A stepper motor stands shaft down above a cavity lid and drives a roller chain. This part carries the motor on three standoffs.

Datum: the motor's axis, x along the direction in which the chain is tightened.
- Motor: NEMA 23, body 56.4 square, centring rim 38.1 x 1.6, four holes on a 47.14 square, flange 5 thick. M4 x 10 screws come from the motor's side.
- Standoffs: M5 threads at (-48, -30), (-48, 30) and (48, 0). M5 cap screws, heads 8.5 across, must clear the motor.
- The chain needs at least 4 of adjustment each way.
- Chain pull: 1.9 N m on a sprocket radius of 22.9, so 83 N, acting 26 below the plate.
- Warm dry air; no paint that could flake on the chain.
- Quantity: 10 a year.

Everything lies in one plane, so a flat plate does. It is cut by laser from 5 thick 304, which needs no coating.

- The thickness follows from the motor's screws. Of their 10 length 5 pass the motor's flange, and the other 5 find seven turns of M4 thread in the plate, without nuts near the chain.
- The chain's moment is only 83 × 26 = 2.2 N m, so bending is no concern.
- A 38.5 hole takes the centring rim.
- The three feet are slots 5.5 wide and 15.5 long. Motor and plate slide together by 5 each way to tighten the chain, and the motor stays square on its seat.
- At full adjustment a screw head still begins 38.7 from the axis, clear of the motor body at 28.2.
- The outline is 124 x 78, with corners of 6.

The model, in build123d:

```python
"""Stepper plate. Its slots tension the chain."""

from build123d import *

SIDES = (-1, 1)
CUT = Mode.SUBTRACT
BRIDGE_T = 5
MOTOR_FEET = [(-48, -30), (-48, 30), (48, 0)]


def square(pitch_x, pitch_y, z=0):
    return [Vector(i * pitch_x / 2, j * pitch_y / 2, z) for i in SIDES for j in SIDES]


STEPPER_HOLES = square(47.14, 47.14)  # NEMA 23

with BuildPart() as plate:
    with BuildSketch():
        RectangleRounded(124, 78, 6)
        Circle(19.25, mode=CUT)
        with Locations(*STEPPER_HOLES):
            Circle(2, mode=CUT)
        with Locations(*MOTOR_FEET):
            SlotOverall(15.5, 5.5, mode=CUT)
    extrude(amount=BRIDGE_T)

result = plate.part
```
